Under each terminal pad of a 160 A switch, an M8 nut (13 across flats, 6.8 high) must sit against the pad, resist 15 N m, stay put when the screw is out, and be insulated from the earthed plate behind. Measured from that plate and the screw's axis, the pad's underside is at 17 mm and the screw's end comes down to 3.6 mm. The moulded base offers a recess that is loaded from the front before the pad goes on: from 10 to 0.6 mm behind the axis it is 20 mm wide with its floor at 3 mm; from there to the end face, 9.4 mm on the cable side, it is 26 mm wide above 9 mm; and a slot 14.9 mm wide runs through both zones down to the plate. 120,000 are needed a year.

The part must insulate and hold a hexagon, so it is injection moulded in flame-retardant glass-filled polyamide.

The nut pocket is 13.2 mm across flats and 6.8 mm deep, so the nut lies flush against the pad and the screw's pull goes into copper, not plastic. The holder only resists the turning. Below the nut a 10 mm bore gives the screw's end room down to 2 mm; that floor separates it from the plate, with 1.6 mm to spare.

The foot is 14.6 mm wide and fills the slot. Behind the axis, ears widen it to 20 mm and reach down to 3 mm. They sit behind the base's posts, so the holder cannot slide out toward the cable, and the pad above shuts it in. Four small cored holes keep the thick corners from sinking. A thin lip runs out at the foot on the cable side.

The model, in CadQuery:

```python
"""Nut holder. About the terminal screw's axis. It drops into its pocket from the front, and the pad shuts it in."""

import math
import cadquery as cq

DRAFT = 0.5
PLAY = 0.2
BLOCK_H = 131
BAY_Y = 46
POST_Z = 9
NOTCH_W = 15
TERMINAL_Y = 56.5
POCKET_Y, POCKET_Z = 56, 3
PAD_Z = 17
PAD_W = 20
PAD_END = 65
HOLDER_LIP = 6.8
NUT_AF = 13
NUT_H = 6.8


def level(z):
    return cq.Workplane("XY", origin=(0, 0, z))


def widening(height):
    """What the draft adds to each side over a height."""
    return height * math.tan(math.radians(DRAFT))


def patch(x0, x1, y0, y1, z0, z1, true_at=None):
    """A block by its sides, from z0 to z1, narrowing by the draft; it has its drawn sizes at z0, or at true_at."""
    grow = 0 if true_at is None else widening(abs(true_at - z0))
    return (
        level(z0)
        .moveTo((x0 + x1) / 2, (y0 + y1) / 2)
        .rect(x1 - x0 + 2 * grow, y1 - y0 + 2 * grow)
        .extrude(z1 - z0, taper=DRAFT)
    )


low, step, high = BAY_Y + 0.6 - TERMINAL_Y, POCKET_Y - 0.3 - TERMINAL_Y, PAD_END - 0.5 - TERMINAL_Y
holder = (
    patch(-12, 12, step, high, POST_Z, PAD_Z)
    .union(patch(-PAD_W / 2, PAD_W / 2, low, high, POST_Z, PAD_Z))
    .union(patch(-PAD_W / 2, PAD_W / 2, low, step, POST_Z, POCKET_Z))  # ears behind the posts
    .union(patch(-NOTCH_W / 2 + PLAY, NOTCH_W / 2 - PLAY, low, high, POST_Z, 0))
)
for z, top in ((POST_Z, high), (2, BLOCK_H / 2 - TERMINAL_Y)):
    holder = holder.union(patch(-HOLDER_LIP, HOLDER_LIP, high - 2, top, 0, z, true_at=z))

nut_af = NUT_AF + PLAY + 2 * widening(NUT_H)  # at the mouth
holder = (
    holder.copyWorkplane(level(PAD_Z))
    .polygon(6, nut_af / math.cos(math.radians(30)))
    .cutBlind(-NUT_H, taper=DRAFT)
    .copyWorkplane(level(PAD_Z - NUT_H))
    .circle(5)
    .cutBlind(2 - (PAD_Z - NUT_H), taper=DRAFT)
)

# coring
holder = (
    holder.copyWorkplane(level(PAD_Z))
    .pushPoints([(-8.6, 4.8), (8.6, 4.8)])
    .circle(3.2 / 2)
    .cutBlind(POST_Z + 2 - PAD_Z, taper=DRAFT)
    .pushPoints([(-7.1, -7), (7.1, -7)])
    .circle(3.2 / 2)
    .cutBlind(POCKET_Z + 2 - PAD_Z, taper=DRAFT)
)

result = holder
```
